When a lifter's arm is raised by 90 degrees, this lug stops it and holds the stud that locks it. It sits on the flat side of a structural steel block that reaches from 32 mm below the arm's pivot to 28 above. The arm's cheek moves 1 to 11 mm out from that side; raised, its straight edge runs behind the pivot, 30 mm from it at the nearest, and climbs backward at 50 degrees. The stud is a hardened dowel, 16 x 30 mm, centred 58 mm behind the pivot and 1 above it. A locking plate 17.8 to 27.8 mm out from the block pulls on it with up to 4.4 kN. The yearly need is 400.

Thickness comes first: the lug must cover the whole cheek, which ends 11 mm out, and stay clear of the locking plate at 17.8 mm. I take 15 mm, which leaves 2.8 mm of air and gives half the dowel a seat.

The plate pulls 7.8 mm outside the lug, so the dowel bends with 34 N m, or about 85 MPa. The seat is reamed 0.03 mm under size for a press fit, with a small lead-in on the outside.

The outline is laser-cut from S355, which welds to the block. It is 32 mm long and 30 high, with about 6 mm of metal or more round the dowel. Its front upper corner is cut off at 50 degrees to make an 18 mm stop face. Welding would shift both stop and seat, so the face is milled and the hole reamed afterwards, measured from the pivot's bore.

CAD program (build123d, mm):

```python
"""Left lug. From the pivot's axis x runs backward and y up; z runs from the lug's outer face, at 0, in to the block."""

import math
from build123d import *

LEAD = 0.5
TILT_Y, TILT_Z, TILT_RANGE = -52, 117, 90
LIFT = 60
LIFT_Z = 197
LIFT_ROOT = -140
LIFT_CAP_T = 3
CHEEK_R = 30
LEFT_LUG_T = 15
LEFT_LUG = (21, 103)
LUG_FACE_Z, LUG_TOP = 119, 133
STUD_Y = 6
STUD_Z = 118
STUD_D = 16
DOWEL_PRESS = 0.03  # the dowel's seat is reamed so much under size
UP = (0, 0, 1)


def sin(a):
    return math.sin(math.radians(a))


def cos(a):
    return math.cos(math.radians(a))


def bearing(v):
    return math.degrees(math.atan2(v.Y, v.X))


def rims(part, d, z=None):
    """The round edges of diameter d, at height z if that is given."""
    return [e for e in part.edges().filter_by(GeomType.CIRCLE) if abs(2 * e.radius - d) < 1e-4 and (z is None or abs(e.arc_center.Z - z) < 1e-4)]


ROOT_CORNER = Vector(LIFT_ROOT + LIFT_CAP_T - TILT_Y, LIFT_Z + LIFT / 2 - TILT_Z)
CHEEK_UPPER = bearing(ROOT_CORNER) - math.degrees(math.acos(CHEEK_R / ROOT_CORNER.length))


def on_edge(normal, height):
    """The point at that height on the tangent to the cheek's round end."""
    return Vector((CHEEK_R - height * sin(normal)) / cos(normal), height)


def stop_lug(thick, corner):
    """The cheek meets only its slanted face, which is milled after welding."""
    low, top = (on_edge(CHEEK_UPPER - TILT_RANGE, z - TILT_Z) for z in (LUG_FACE_Z, LUG_TOP))
    back, foot = corner[0] - TILT_Y, corner[1] - TILT_Z
    with BuildPart() as p:
        with BuildSketch() as s:
            Polygon((low.X, foot), (back, foot), (back, top.Y), (top.X, top.Y), (low.X, low.Y), align=None)
            fillet([v for v in s.vertices() if v.X > back - 1 or v.Y < foot + 1], 1.5)
        extrude(amount=thick, dir=UP)
    return p.part


with BuildPart() as p:
    add(stop_lug(LEFT_LUG_T, LEFT_LUG))
    with Locations((STUD_Y - TILT_Y, STUD_Z - TILT_Z)):
        Hole((STUD_D - DOWEL_PRESS) / 2)
    chamfer(rims(p.part, STUD_D - DOWEL_PRESS, 0), LEAD)

result = p.part
```
